- Closes one end of a magnet rotor, keeps core and magnets in place along the shaft, and gives metal to remove when the rotor is balanced.
- Datum: the core's end face, on the shaft's axis.
- Shaft seat: 45.08 js6, of carbon steel. The part is the last or first thing on it and must grip by itself.
- Core: 95 mm across. Glued round it are magnets, from 95.1 to 103 mm diameter, ending 0.05 mm inside the core's face.
- Room: 4 mm along the shaft at the front end, before a 50 mm collar. The stator's bore is 105 mm.
- It must not lead flux from one magnet pole to the next.
- 4,000 rpm, up to 115 °C.
- Two a motor: 20,000 a year.

A ring of plain steel would short-circuit the magnets' ends, so I use non-magnetic 304. At 20,000 a year it is blanked from 4 mm strip, which fills the room before the collar.

Its outside is 100 mm. It covers the inner 2.5 mm of each magnet's end, yet stays 2.5 mm clear of the stator's bore.

The bore is 45 H7, turned after blanking because a sheared edge would not hold the fit. On the 45.08 seat this is at least 0.047 mm tight. 304 expands more than the shaft and loses about 0.024 mm of that at 115 °C, so half the grip remains. At the tightest fit the metal round the bore yields slightly, which this ductile steel allows. A 0.5 mm chamfer on one side leads it onto the shaft.

The face is left plain for balancing: a 5 mm hole, milled flat 3 mm deep at radius 40, corrects about 19 g mm. A drill's point would run on another 1.5 mm and come through into the core.

The model, in build123d:

```python
"""Balance ring. z = 0 is the chamfered face, which meets the core at the rear end but the collar at the front."""

from build123d import *

LEAD_IN = 0.5
CORE_BORE = 45
BALANCE_D, BALANCE_T = 100, 4


def section(*points):
    """A half section to revolve about z, from its corners (radius, z)."""
    with BuildSketch(Plane.XZ, mode=Mode.PRIVATE) as half:
        Polygon(*points, align=None)
    return half.sketch


with BuildPart() as ring:
    bore, c = CORE_BORE / 2, LEAD_IN
    revolve(section((bore + c, 0), (BALANCE_D / 2, 0), (BALANCE_D / 2, BALANCE_T), (bore, BALANCE_T), (bore, c)), Axis.Z)

result = ring.part
```
